This jaw stands still while another closes on it. From the pivot axis, x is rearward, y across, z up.

- Held by: an 8 mm pin at the origin, and a hardened 8 mm dowel at x 46, z -14, reaching from the fork wall at y 12.5 in to y 2.
- The moving jaw fills y -12.4 to 2.1 round the pivot.
- A driven block, 11 wide and 12 high, runs on the axis between x 8 and 60. Its cross pin travels from x 14 to 44 and carries a loose 10 mm roller at y 5.6 to 12.4.
- At the nose, a tip seat 11 mm long, its rear face at x -46, rests at z -8.5 and takes an M5 screw at x -51.5, z -14.
- A side plate steadies the jaw with an M5 screw at x -34, z -18; its spacer ends at y 12.

The tip, at x -51.5, y -4.5, z 12, sees 2,400 N down or 890 N forward. 300 a year.

Dowel and pivot pin fix the jaw's angle between them, so their holes are reamed in one set-up. The dowel takes 2,400 x 51.5/48 = 2,570 N, which bears on the 6.8 mm tail with 47 MPa.

I mill the jaw from tempered 42CrMo4 plate; forging dies would not pay at 300 a year. It is 12.4 mm thick, thinned to 10.2 beside the moving jaw and to 6.8 behind the pivot, where the block passes. To make up for the thin tail it is 35 mm high. At the pivot, 124 N m on a section modulus of about 1,170 mm³ gives 106 MPa. The tail is stressed more beside its slot: if the 17.25 mm strip below the slot bore the dowel's load alone, 2,460 N upright over 33 mm would put 81 N m on 337 mm³, or 241 MPa. Tempered 42CrMo4 yields above 600 MPa, so it holds.

The tail's slot is 10.5 mm wide, so the roller runs free and carries none of the jaw's load.

At the nose, a ledge supports the seat. A hook on its front edge, 3 mm thick and 4.5 high, takes the forward pull off the seat's screw, and a buttress standing out 8.5 mm backs the seat from behind. A 5 mm relief hole clears the ledge's inner corner.

CAD program (FreeCAD, mm):

```python
"""Lower jaw."""

import math
import FreeCAD as App
import Part
from FreeCAD import Vector

M5 = 5
LEAD = 0.5  # lead-in of seats and spigots
SMALL_LEAD = 0.3  # lead-in of pins and tapped holes
SIDE_PLAY = 0.1
WIDTH = 44
GAP = 25
ANCHOR_AT = (46, -14)
ANCHOR_SLIP_D = 8.03
STROKE = 30
FLANGE_H = 55
AXIS_HEIGHT = FLANGE_H / 2
PIVOT_D = 8
PIN_CLOSED_X = 44
OVERRUN = 1  # the slot goes on past each end of the stroke, so that the roller never strikes its ends
PIN_OPEN_X = PIN_CLOSED_X - STROKE
TRACK_W = 10.5
BLOCK_W = 11
JAW_FACE_Y = GAP / 2 - SIDE_PLAY
TAIL_Y = BLOCK_W / 2 + SIDE_PLAY
TAIL_T = JAW_FACE_Y - TAIL_Y
HUB_R, HUB_BOSS_R, HUB_FILLET = 12.5, 7, 5.5
JAW_T = 14.5
TAIL_END_R = 10
JAW_FAR_Y = JAW_T - JAW_FACE_Y
LOW_TOP_Z, LOW_END_X, LOW_CHIN_X, LOW_CHIN_Z = -1, -57, -37, -25
LOW_HEEL_X, LOW_WAIST_X, LOW_TAIL_X, LOW_TAIL_Z, LOW_STEP_X, LOW_FILLET = -12, 0, 56, -22.5, -14, 6.5
SHOULDER_X, LEDGE_Z, RELIEF_AT, RELIEF_D = -46, -8.5, (-45.5, -9), 5
HOOK_W, HOOK_H, HOOK_BEVEL = 3, 4.5, 2  # stands on the ledge's front edge and takes the pull off the seat's screw
BUTTRESS_X, BUTTRESS_Z, BUTTRESS_H, BUTTRESS_FILLET = -34, -10.5, 8.5, 3
FAR_STEP_X, FAR_STEP = -40, 2
TIE_AT = (-34, -18)
SPACER_L = 10
SPOT_D = 10.5
SPOT_Y = WIDTH / 2 - SPACER_L
SEAT_BOTTOM_Z = -19.5
SEAT_SCREW_Z = -14
GRIP_X = (LOW_END_X + SHOULDER_X) / 2
HOOK_X, HOOK_Z = LOW_END_X + HOOK_W, LEDGE_Z + HOOK_H
BUTTRESS = [(SHOULDER_X, LOW_TOP_Z), (SHOULDER_X, SEAT_BOTTOM_Z), (BUTTRESS_X, BUTTRESS_Z), (BUTTRESS_X, LOW_TOP_Z)]

NEAR, FAR = Vector(0, 1, 0), Vector(0, -1, 0)  # the ways into the jaw from its two sides


def side(y, *places):
    """The points (x, z) on the plane at y."""
    return [Vector(x, y, z) for x, z in places]


def prism(edges, depth):
    """A closed outline, extruded along y."""
    return Part.Face(Part.Wire(edges)).extrude(Vector(0, depth, 0))


def polygon(y, *places):
    points = side(y, *places)
    return Part.makePolygon(points + points[:1]).Edges


def nearest(edges, *points):
    return [min(edges, key=lambda e: e.CenterOfMass.distanceToPoint(point)) for point in points]


def hole(d, depth, y, way, place, lead=0):
    """The room of a hole that starts at y and goes the given way."""
    start = Vector(place[0], y, place[1])
    room = Part.makeCylinder(d / 2, depth - lead, start + way * lead, way)
    if lead:
        room = room.fuse(Part.makeCone(d / 2 + lead, d / 2, lead, start, way))
    return room


def lower_jaw_blank():
    corner_x = -math.sqrt(HUB_R**2 - LOW_TOP_Z**2)
    points = side(0, (corner_x, LOW_TOP_Z), (LOW_END_X, LOW_TOP_Z), (LOW_END_X, LOW_CHIN_Z), (LOW_CHIN_X, -AXIS_HEIGHT),
                  (LOW_HEEL_X, -AXIS_HEIGHT), (LOW_WAIST_X, LOW_TAIL_Z), (LOW_TAIL_X, LOW_TAIL_Z), (LOW_TAIL_X, HUB_R), (0, HUB_R))
    middle = Vector(-HUB_R * math.sqrt(0.5), 0, HUB_R * math.sqrt(0.5))
    hub = Part.Arc(points[-1], middle, points[0]).toShape()
    blank = prism(Part.makePolygon(points).Edges + [hub], JAW_FACE_Y)
    corners = side(JAW_FACE_Y / 2, (LOW_TAIL_X, HUB_R), (LOW_TAIL_X, LOW_TAIL_Z), (LOW_WAIST_X, LOW_TAIL_Z), (LOW_HEEL_X, -AXIS_HEIGHT))
    blank = blank.makeFillet(TAIL_END_R, nearest(blank.Edges, *corners))
    return blank.makeFillet(LOW_FILLET, nearest(blank.Edges, Vector(corner_x, JAW_FACE_Y / 2, LOW_TOP_Z)))


def straight_slot():
    """The roller runs free in it: the dowel takes the jaw's load."""
    r = TRACK_W / 2
    x1, x2 = PIN_OPEN_X - OVERRUN, PIN_CLOSED_X + OVERRUN
    a, b, c, d, e, f = side(-GAP, (x1, -r), (x2, -r), (x2 + r, 0), (x2, r), (x1, r), (x1 - r, 0))
    outline = [Part.LineSegment(a, b), Part.Arc(b, c, d), Part.LineSegment(d, e), Part.Arc(e, f, a)]
    return prism([curve.toShape() for curve in outline], 2 * GAP)


def lower_jaw_relief():
    """Where the near side is cut down to the tail, so that the cross block passes."""
    h = 3 * AXIS_HEIGHT / 2
    points = side(TAIL_Y, (0, -HUB_BOSS_R), (0, -h), (2 * LOW_TAIL_X, -h), (2 * LOW_TAIL_X, h), (0, h), (0, HUB_BOSS_R))
    boss = Part.Arc(points[-1], Vector(HUB_BOSS_R, TAIL_Y, 0), points[0]).toShape()
    relief = prism(Part.makePolygon(points).Edges + [boss], -GAP)
    corners = side(TAIL_Y - GAP / 2, (0, HUB_BOSS_R), (0, -HUB_BOSS_R))
    return relief.makeFillet(HUB_FILLET, nearest(relief.Edges, *corners))


jaw = lower_jaw_blank()

# ledge for the tip seat, with its hook
ledge = polygon(-GAP, (SHOULDER_X, LOW_TOP_Z), (LOW_END_X, LOW_TOP_Z), (LOW_END_X, HOOK_Z), (HOOK_X - HOOK_BEVEL, HOOK_Z),
                (HOOK_X, HOOK_Z - HOOK_BEVEL), (HOOK_X, LEDGE_Z), (SHOULDER_X, LEDGE_Z))
jaw = jaw.cut(prism(ledge, 2 * GAP))

# buttress behind the tip seat
jaw = jaw.fuse(prism(polygon(0, *BUTTRESS), -BUTTRESS_H)).removeSplitter()
jaw = jaw.makeFillet(BUTTRESS_FILLET, nearest(jaw.Edges, Vector(BUTTRESS_X, 0, (LOW_TOP_Z + BUTTRESS_Z) / 2)))

# room for the upper jaw's hub
jaw = jaw.cut(Part.makeBox(2 * LOW_TAIL_X, GAP, 3 * AXIS_HEIGHT,
                           Vector(LOW_STEP_X, JAW_FAR_Y + SIDE_PLAY - GAP, -3 * AXIS_HEIGHT / 2)))
jaw = jaw.cut(lower_jaw_relief())
jaw = jaw.cut(Part.makeBox(GAP, GAP, 3 * AXIS_HEIGHT,
                           Vector(FAR_STEP_X - GAP, JAW_FACE_Y - FAR_STEP, -3 * AXIS_HEIGHT / 2)))
jaw = jaw.cut(straight_slot())

jaw = jaw.cut(hole(PIVOT_D, JAW_FACE_Y, JAW_FAR_Y + SIDE_PLAY, NEAR, (0, 0), lead=LEAD))
jaw = jaw.cut(hole(ANCHOR_SLIP_D, TAIL_T, JAW_FACE_Y, FAR, ANCHOR_AT, lead=SMALL_LEAD))
jaw = jaw.cut(hole(RELIEF_D, GAP, -BUTTRESS_H, NEAR, RELIEF_AT))  # clears the corner of the ledge
for place in [(GRIP_X, SEAT_SCREW_Z), TIE_AT]:
    jaw = jaw.cut(hole(M5, JAW_FACE_Y, 0, NEAR, place, lead=SMALL_LEAD))
jaw = jaw.cut(hole(SPOT_D, JAW_FACE_Y - SPOT_Y, JAW_FACE_Y, FAR, TIE_AT))  # spot face for the spacer

result = jaw.removeSplitter()
Part.show(result)
```
